A servo 32 x 17 mm in plan, corners R1.6, needs its underside closed from z 0 to z 9.1. All sizes in mm, x and y from the middle.

Neighbours:
- The case above has a recess 0.6 high, 0.45 inside its outline. It breaks off over the lead collar, where the case's wall is full for a width of 4.9.
- Four screws of 1.6 x 22, heads 2.8 across and 0.8 high, go in from below at (±14.2, ±6.7). Their tips must end at z 23, and nothing may stand below z 0.
- A motor, 12 across and 10 over its flats, ends at z 2 at x -8.65. Its rear boss, 4 across, reaches z 1.3. Two wires, 0.8 thick, run under its end at y ±4.2.
- A circuit board lies with its underside at z 10, from x -3.45 to 13.65 and y -7.4 to 7.4. It must not drop off its ledges above.
- A soft lead collar sits in the +x end wall. Its neck, 5.3 wide and 3.3 high when free, is squeezed to 5 x 3 with its top at z 9.1, and it is laid in before the cover closes.

50,000 covers are needed a year.

A deep, thin tray at this volume is a moulding. PA6-GF30 lets a 0.9 mm wall take the clamping of the screws. The sides have 0.5 degrees of draft.

Screws 22 mm long that end at z 23 put their heads' seats at z 1. Corner notches 1 mm deep do that and take in the 0.8 mm heads.

A tongue round the rim, broken at the lead, enters the case's recess with 0.05 mm of play a side and keeps the seam aligned. Four posts reach up under the board, and two rests stand behind the motor, either side of its boss. All stop 0.2 mm short, so the screws don't squeeze the board or the motor.

The tongue and the screw columns end at z 9.6, 0.1 mm short of the recess's end at z 9.7. If they filled its height, a little excess would hold the seam open.

Draft alone would part the posts from the wall above z 5.3, by 0.08 mm at the rim. No mould steel can be that thin, so a root fills the slit up to the rim. Above it the posts stand 0.08 mm clear of the case's 0.9 mm wall, more than the tongue's play, so they don't catch on it.

The notch for the lead is open at the top, so the cover slides up round the collar and the case above closes it.

The model, in FreeCAD:

```python
"""Bottom cover."""

import math
import FreeCAD as App
import Part
from FreeCAD import Vector

LENGTH = 32
WIDTH = 17
CORNER_R = 1.6
LOWER_SEAM = 9.1
EDGE_R = 0.25
NOTCH = 3.4  # corner notches for the screw heads
NOTCH_H = 1
WALL = 0.9
DECK_TOP = 18  # of the deck in the case above; the motor sits against its underside
DECK = 1
DRAFT = 0.5
ROOM_R = 0.4
FLOOR_R = 0.25
SMALL_LEAD_IN = 0.15
FIT = 0.05  # play a side between mouldings
STAND_OFF = 0.2  # keeps a post or boss from bearing before the screws clamp
LAP_W = 0.45  # half lap at the lower seam
LAP_H = 0.6
LAP_GAP = 0.1  # over the tongue and the screw columns, so that the seam closes first
RIB = 1
PAD_DRAFT = 3
CENTRE_X = -1.3
MOTOR_PINION, WHEEL_1 = (0.3, 7), (0.3, 42)  # module, teeth
MOTOR_FLATS = 10
MOTOR_L = 15
MOTOR_RIB_PITCH = 4
SCREW_INSET = 1.8
SCREW_HOLE_D = 1.9
BOARD_Z = 10
BOARD_REST_X = (-2.9, 10.5)
BOARD_REST_W = 1.1
RELIEF_NECK = (5, 3)
RELIEF_R = 0.4


def pitch_d(gear):
    module, teeth = gear
    return module * teeth


MOTOR_X = CENTRE_X - (pitch_d(MOTOR_PINION) + pitch_d(WHEEL_1)) / 2
DECK_UNDER = DECK_TOP - DECK
ROOM_L, ROOM_W = LENGTH - 2 * WALL, WIDTH - 2 * WALL
SCREW_PITCHES = (LENGTH - 2 * SCREW_INSET, WIDTH - 2 * SCREW_INSET)
RELIEF_AT = (LENGTH / 2 - WALL / 2, 0, LOWER_SEAM - RELIEF_NECK[1] / 2)


def edges_at(part, z):
    return [e for e in part.Edges if all(abs(v.Z - z) < 0.001 for v in e.Vertexes)]


def outline(plan, z, inset=0):
    """The wire of a plan, given as its square corners (x, y, radius) anticlockwise, drawn in by the inset."""
    points = [Vector(x, y, z) for x, y, r in plan]
    bends = []
    for i, (x, y, r) in enumerate(plan):
        u = (points[i] - points[i - 1]).normalize()
        v = (points[(i + 1) % len(points)] - points[i]).normalize()
        turn = 1 if u.x * v.y - u.y * v.x > 0 else -1  # -1 at a re-entrant corner
        corner = points[i] + (v - u) * (inset * turn)
        if r:
            r -= inset * turn
        middle = corner + (v - u) * (r * (1 - math.sqrt(0.5)))
        bends.append((corner - u * r, middle, corner + v * r, r))
    edges = []
    for i, (start, middle, end, r) in enumerate(bends):
        if r:
            edges.append(Part.Arc(start, middle, end).toShape())
        edges.append(Part.LineSegment(end, bends[(i + 1) % len(bends)][0]).toShape())
    return Part.Wire(edges)


def drafted(plan, start, end, angle=DRAFT, end_r=0):
    """A plan extruded from one height to another, its sides leaning in by the draft and its far edges rounded."""
    inset = abs(end - start) * math.tan(math.radians(angle))
    prism = Part.makeLoft([outline(plan, start), outline(plan, end, inset)], True, True)
    if end_r:
        prism = prism.makeFillet(end_r, edges_at(prism, end))
    return prism


def rectangle(x, y, length, width, r=0):
    a, b = length / 2, width / 2
    return [(x - a, y - b, r), (x + a, y - b, r), (x + a, y + b, r), (x - a, y + b, r)]


def corners(length, width):
    return [(x * length / 2, y * width / 2) for x in (-1, 1) for y in (-1, 1)]


def case_plan(inset=0):
    return rectangle(0, 0, LENGTH - 2 * inset, WIDTH - 2 * inset, CORNER_R - inset)


def room_plan(inset=0, column=2 * SCREW_INSET):
    """The room inside the walls, less a screw column in each corner."""
    a, b = ROOM_L / 2 - inset, ROOM_W / 2 - inset
    c, d = LENGTH / 2 - column - inset, WIDTH / 2 - column - inset
    column_r = column - SCREW_INSET + inset
    return [
        (a, -d, ROOM_R), (a, d, ROOM_R), (c, d, column_r),
        (c, b, ROOM_R), (-c, b, ROOM_R), (-c, d, column_r),
        (-a, d, ROOM_R), (-a, -d, ROOM_R), (-c, -d, column_r),
        (-c, -b, ROOM_R), (c, -b, ROOM_R), (c, -d, column_r),
    ]


def bottom_cover_skin():
    skin = drafted(case_plan(), LOWER_SEAM, 0, end_r=EDGE_R)
    for x, y in corners(LENGTH, WIDTH):
        notch = rectangle(x, y, 2 * NOTCH, 2 * NOTCH, NOTCH - SCREW_INSET)
        skin = skin.cut(drafted(notch, 0, NOTCH_H, PAD_DRAFT))
    return skin


rim = LOWER_SEAM + LAP_H - LAP_GAP
step = NOTCH_H + WALL
lean = (rim - step) * math.tan(math.radians(DRAFT))

tongue = drafted(case_plan(LAP_W + FIT), LOWER_SEAM, rim)
tongue = tongue.makeChamfer(SMALL_LEAD_IN * 2 / 3, edges_at(tongue, rim))
cover = bottom_cover_skin().fuse(tongue).removeSplitter()
cover = cover.cut(drafted(room_plan(), rim, step))
cover = cover.cut(drafted(room_plan(lean, NOTCH + WALL), step, WALL, end_r=FLOOR_R)).removeSplitter()

# posts that keep the board on its ledges, each with a root that fills the slit between post and wall up to the rim
for x in BOARD_REST_X:
    for pitch, depth, top in ((ROOM_W, WALL / 2, rim), (ROOM_W - BOARD_REST_W, BOARD_REST_W, BOARD_Z - STAND_OFF)):
        for y in (-pitch / 2, pitch / 2):
            cover = cover.fuse(drafted(rectangle(x, y, RIB, depth), WALL, top))
        cover = cover.removeSplitter()

# rests behind the motor
for side in (-1, 1):
    x = MOTOR_X + side * (MOTOR_FLATS / 2 - RIB)
    cover = cover.fuse(drafted(rectangle(x, 0, WALL, MOTOR_RIB_PITCH), WALL, DECK_UNDER - MOTOR_L - STAND_OFF))
cover = cover.removeSplitter()

# notch for the strain relief
relief = Part.makeBox(
    2 * WALL, RELIEF_NECK[0], 2 * RELIEF_NECK[1],
    Vector(RELIEF_AT[0] - WALL, -RELIEF_NECK[0] / 2, LOWER_SEAM - RELIEF_NECK[1]),
)
relief = relief.makeFillet(RELIEF_R, [e for e in relief.Edges if abs(e.CenterOfMass.x - RELIEF_AT[0]) < 0.001
                                      and abs(e.Vertexes[0].X - e.Vertexes[1].X) > WALL])
cover = cover.cut(relief)

hole_h = rim - NOTCH_H
hole_r = SCREW_HOLE_D / 2
for x, y in corners(*SCREW_PITCHES):
    cover = cover.cut(Part.makeCone(hole_r - hole_h * math.tan(math.radians(DRAFT)), hole_r, hole_h, Vector(x, y, NOTCH_H)))

result = cover.removeSplitter()
Part.show(result)
```
